At the tip of a robot's telescopic arm, a small finger swings behind a tote to pull it in. The pin carries the finger and is turned by a servo. Positions run outward along its axis from the inner face of a bronze bush's flange.

- Bush: bore 6 mm, ending at 13 mm, flange 11 mm across.
- Servo: its face is at −10 mm, with a 4 mm shaft, 8 mm long, that has a flat; 0.6 N·m.
- Finger: 8 mm thick, from 13.5 to 21.5 mm, bore 6 mm, with an M3 set screw in the middle of its thickness.
- A plastic lead-in cone, bore 5.8 mm and 8 mm long, is pressed on outside the finger.
- The tote can pull outward with 120 N, 50 mm from the axis.
- Free radius behind the bush: 8 mm.
- 200 a year.

Bending decides the material. A pull of 120 N at 50 mm is 6 N·m, and on a 5.96 mm shank that makes about 290 N/mm². Mild steel would yield, so the pin is turned from 42CrMo4 bar that comes quenched and tempered, and needs no heat treatment after machining.

The same pull tries to draw the pin out. An 11 mm collar, 8 mm long, bears on the bush's flange and takes it, so the servo feels only torque. The collar also houses the servo's shaft in a 4 mm bore, with a cross-tapped M3 hole for a set screw on the flat.

At 17.5 mm a 3.2 mm flat-bottomed hole receives the tip of the finger's set screw, which locks the finger both in turn and along the pin. The shank ends at 29 mm, just inside the cone, and is chamfered to start it.

CAD program (CadQuery, mm):

```python
"""Finger pin. Its collar takes the tote's pull on the bush's flange, and the servo's shaft in its bore."""

import cadquery as cq

NOSE_CONE = (16, 8, 8)
FINGER_T = 8
FINGER_PIN_D = 6
NOSE_WALL = 12


def rod(d, start, length):
    return cq.Workplane("YZ", origin=start).circle(d / 2).extrude(length)


FINGER_SEAT = NOSE_WALL + 1.5  # from the pin's collar
FINGER_KEY = 1.5  # the floor of the hole that the finger's set screw enters, from the pin's axis

r, end = FINGER_PIN_D / 2 - 0.02, FINGER_SEAT + FINGER_T + NOSE_CONE[2] - 0.5
result = (
    cq.Workplane("XZ")
    .polyline([(2, -8), (5.2, -8), (5.5, -7.7), (5.5, 0), (r, 0), (r, end - 0.4), (r - 0.4, end), (0, end), (0, -1.5), (2, -1.5)])
    .close()
    .revolve(360, (0, 0), (0, 1))
    .cut(rod(3, (0, 0, -4.5), 6))
    .cut(rod(3.2, (FINGER_KEY, 0, FINGER_SEAT + FINGER_T / 2), r))
)
```
